Seal a square connector flange on a painted aluminium cover to IP65, against water spray, dust and some gear oil.

From the connector's centre: its flange is 38.1 square, its round tail is 28.6 across and passes through a 29.2 hole in the cover, and four M3 screws stand on a 29.4 square. The milled face under it ends 20.3 from the centre on one side and is wider on the others. The screws are small and go into aluminium, so the seal has to close with little force. The cover gets warm, well under 100 °C. The connector may come off for repair. Quantity: 3,000 a year.

Flat nitrile sheet is enough here: it stands the oil and the warmth, closes softly under four M3 screws, and comes off again without scraping. A steel-rule die cuts it cheaply, with no mould.

The sheet is 1 mm thick and is squeezed to 0.8, a fifth, which takes up small unevenness in the two faces. The outside is 40.5 square. That covers the connector's flange with 1.2 to spare all round. It is drawn to end 20.25 from the centre, only 0.05 inside the milled face's near edge, so the die's tolerance and the squeeze can push the rubber a few tenths over that edge. The seal doesn't suffer: the flange clamps the rubber only out to 19.05, which is 1.25 inside the edge.

The middle hole is 29.2, the same as the cover's, so no rubber hangs in the way of the tail. At its narrowest, the ring clamped under the flange is 19.05 - 14.6 = 4.45 wide. The screw holes are 3.4, and lie about 4.5 from the middle hole, so the strip between them doesn't tear when the die is stripped.

The model, in FreeCAD:

```python
"""Signal gasket."""

import FreeCAD as App
import Part
from FreeCAD import Vector

GASKET_T = 1
CLEARANCE = {3: 3.4, 4: 4.5, 5: 5.5, 8: 9}
SIGNAL = dict(flange=38.1, holes=29.4, hole=3.2, thread=31.8, bore=27, tail=28.6)  # 1 1/4-18 UNEF
SHELL_SCREW_M = 3
SHELL_PLAY = 0.6
SIGNAL_GASKET = 40.5


def square_of(pitch):
    return [(i * pitch / 2, j * pitch / 2) for i, j in ((1, 1), (-1, 1), (-1, -1), (1, -1))]


shell = SIGNAL
side = SIGNAL_GASKET

gasket = Part.makeBox(side, side, GASKET_T, Vector(-side / 2, -side / 2, 0))
corners = [e for e in gasket.Edges if e.BoundBox.ZLength > GASKET_T / 2]
gasket = gasket.makeFillet(1.5, corners)

holes = [Part.makeCylinder((shell["tail"] + SHELL_PLAY) / 2, GASKET_T)]
for x, y in square_of(shell["holes"]):
    holes.append(Part.makeCylinder(CLEARANCE[SHELL_SCREW_M] / 2, GASKET_T, Vector(x, y, 0)))
gasket = gasket.cut(holes)

result = gasket
Part.show(result)
```
